This piece joins the broad foot of a table lamp to its slim stem, in full view. Taking the foot's flat top as datum, it stands on that flat, which is usable out to 64 mm radius, and carries a turned collar with a 27 mm foot, its edge rounded by 1 mm, 41 mm higher on the same axis. A 10 mm tube passes up the centre, and a nut with washers, 20 mm across and 9.2 mm high, must fit underneath. The stem is clamped down through the piece with 700 N, and the lamp's arm adds a steady moment of 1.3 N m. It is used indoors, needs an aged-brass look, and 10,000 are made a year.

A hollow sheet flare covers the nut and spreads the stem's load over a wide circle, with far less metal than a turned block. I use 1.2 mm DC01 steel, brass plated. The wall is too steep to draw without thinning, so it is spun. The shape opens steadily toward its rim and comes straight off the chuck.

The foot is 116 mm across, well inside the flat it stands on. The top flat ends at about 14 mm radius, just outside the collar's 13.5 mm foot, which keeps the clamp load close to the wall. Compression in the wall is only 700 N / (2π x 16.4 x 1.2 mm), about 6 MPa. Bending governs: the collar's rounded edge bears at 12.5 mm radius, 3.9 mm inside the wall's middle, and 6 x 6.8 N/mm x 3.9 mm / (1.2 mm)² is about 110 MPa. The arm's moment adds up to 25 MPa on one side. In all that is about 140 MPa, where soft DC01 can begin to yield, but only at its surface. A sheet gives way in bending when it yields right through, at 1.5 times that moment, or about 210 MPa by the same sum. So the flat holds, and spinning hardens the bend besides. A 24 mm radius leads the steep throat into the shallow skirt. The 10.5 mm hole clears the tube by 0.25 mm all round.

CAD program (CadQuery, mm):

```python
"""Base neck. z = 0 is the table; the foot's flat top, on which the neck stands, is at TIER_Z."""

import cadquery as cq

TUBE_HOLE = 10.5  # clearance for the lamp thread
TIER_Z = 28
BASE_H = 69
FLARE_T = 1.2
FLARE = [(0, BASE_H), (17, BASE_H, 4), (24.5, 41, 24), (58, 35, 3.6), (58, TIER_Z)]


def skin(corners, thickness):
    """A sheet of one thickness inside a line, revolved and open at the bottom."""
    points = [c[:2] for c in corners] + [(0, corners[-1][1])]
    body = cq.Workplane("XZ").polyline(points).close().revolve(360, (0, 0), (0, 1))
    for _, z, radius in corners[1:-1]:
        rim = cq.selectors.BoxSelector((-1, -1, z - 0.1), (1, 1, z + 0.1))
        body = body.edges("%CIRCLE").edges(rim).fillet(radius)
    return body.faces("<Z").shell(-thickness)


neck = (
    skin(FLARE, FLARE_T)
    .faces(">Z")
    .workplane(origin=(0, 0, BASE_H))
    .hole(TUBE_HOLE)
)

result = neck
```
